- Six of these stand on a chill plate and centre a 200 mm wafer, 0.725 mm thick and 55 g, as it is lowered.
- Measure from the wafer's centre and the plate's top face.
- The plate has M3 threads through its 10 mm thickness at radius 107, every 60°. Its nearest end is 114 mm from the centre.
- The wafer may arrive 1.5 mm off centre. It must settle inside a 201 mm circle, resting 0.1 mm above the plate.
- A lifted wafer passes 4 mm above the plate.
- The plate travels with the wafer and stops at 1.9 m/s².
- Wafers come in at up to 200 °C. No metal may touch them.
- We need 2,400 a year.

The guide touches the edge of a wafer at up to 200 °C, so it is PEEK, which stands that heat and is softer than silicon. It is turned from rod in one piece with its M3 stem. Stopping the wafer takes only 0.055 x 1.9 = 0.1 N, so a plastic thread is enough and no metal screw stands beside the wafer.

The 13 mm head reaches in to 107 - 6.5 = 100.5 mm, which makes the 201 mm circle. At the plate's end it stops 0.5 mm inside the edge.

The lowest 0.8 mm is upright. The middle of the wafer's edge rests at 0.46 mm, so it meets this wall. Above it a 45° cone runs in by 1.2 mm and catches a wafer up to 0.5 + 1.2 = 1.7 mm off centre. At 2 mm high, the guide leaves 2 mm under a lifted wafer.

A relief under the head lets it seat flat, and a slot takes a screwdriver.

The model, in FreeCAD:

```python
"""Chill guide, on its own axis, which stands 107 mm from the wafer's centre. z = 0 is the plate's top face, and +z is up."""

import FreeCAD as App
import Part
from FreeCAD import Vector

CHILL_GUIDE_D = 13
CHILL_GUIDE_H = 2
CHILL_GUIDE_WALL, CHILL_GUIDE_LEAD = 0.8, 1.2  # its cone centres a wafer that is laid up to 1.7 aside
STEM_D, STEM_ROOT, STEM_RELIEF, GUIDE_STEM = 3, 2.3, 1, 6  # M3 stem: diameter, root, relief under the head, and length


def turned(profile):
    """Revolves a profile of (radius, z) about z."""
    points = [Vector(x, 0, z) for x, z in profile]
    face = Part.Face(Part.makePolygon(points + points[:1]))
    return face.revolve(Vector(0, 0, 0), Vector(0, 0, 1), 360)


def stem(length):
    """Profile of an M3 stem under z = 0, with its chamfer and relief."""
    r, root = STEM_D / 2, STEM_ROOT / 2
    return [(0, -length), (root, -length), (r, r - root - length), (r, -STEM_RELIEF), (root, -STEM_RELIEF), (root, 0)]


def slot(length, width, z):
    """Face of a slot along x, centred on the z axis."""
    x, r = (length - width) / 2, width / 2
    return Part.Face(Part.Wire([
        Part.LineSegment(Vector(-x, -r, z), Vector(x, -r, z)).toShape(),
        Part.Arc(Vector(x, -r, z), Vector(x + r, 0, z), Vector(x, r, z)).toShape(),
        Part.LineSegment(Vector(x, r, z), Vector(-x, r, z)).toShape(),
        Part.Arc(Vector(-x, r, z), Vector(-x - r, 0, z), Vector(-x, -r, z)).toShape(),
    ]))


r = CHILL_GUIDE_D / 2
guide = turned([*stem(GUIDE_STEM), (r, 0), (r, CHILL_GUIDE_WALL), (r - CHILL_GUIDE_LEAD, CHILL_GUIDE_H), (0, CHILL_GUIDE_H)])
guide = guide.cut(slot(4.4, 1.2, CHILL_GUIDE_H).extrude(Vector(0, 0, -0.7)))  # for a screwdriver

result = guide.removeSplitter()
Part.show(result)
```
